- Cushions the end stop of a robot's waist, where a turning steel tooth meets a fixed one. One pad sits on each flank of the fixed tooth.
- Flank: from 96 to 112 mm off the turning axis, and 14 mm high, with a 1 mm radius at its root.
- Travel: at the end of the working range the two flanks are still 4.8 degrees apart, which is 8.0 mm at the inner edge. The pad must not touch before that.
- Load: 910 N m from the drive at its peak, or 8.7 kN at 104 mm.
- Dry, inside a closed housing. After an overrun at full speed it may be renewed.
- 120 a year.

The load is high for the room, so the pad covers all the flank it can: 16 mm across and 13 mm high. The last millimetre stays free for the radius at the tooth's root, on which the pad would otherwise ride.

It is 7 mm thick. That uses most of the 8.0 mm gap and leaves about 1 mm, or 0.6 degrees, before contact.

8.7 kN on 208 mm² is 42 MPa on average. The inner edge bears more: the flanks run toward the turning axis but the pad's faces are parallel, so the turning tooth meets that edge first, with 1.2 mm still open at the outer one. A soft rubber would be squeezed out, so the pad is hard polyurethane of 60 Shore D. It will still flatten noticeably, and this needs a test. If the inner edge fails in it, the pad must become a wedge, 7 mm thick at the inner edge and 8.2 mm at the outer. A plain block is milled from plate at this volume without a mould, and is glued on.

The part in FreeCAD (millimetres):

```python
"""Stop pad. The origin is the middle of its glued face; x points away from the turning axis, y lies along the tooth's height, and z points away from the flank."""

import FreeCAD as App
import Part
from FreeCAD import Vector

# polyurethane on the stop of J1
t = 7
h = 13
w = 16

result = Part.makeBox(w, h, t, Vector(-w / 2, -h / 2, 0))
Part.show(result)
```
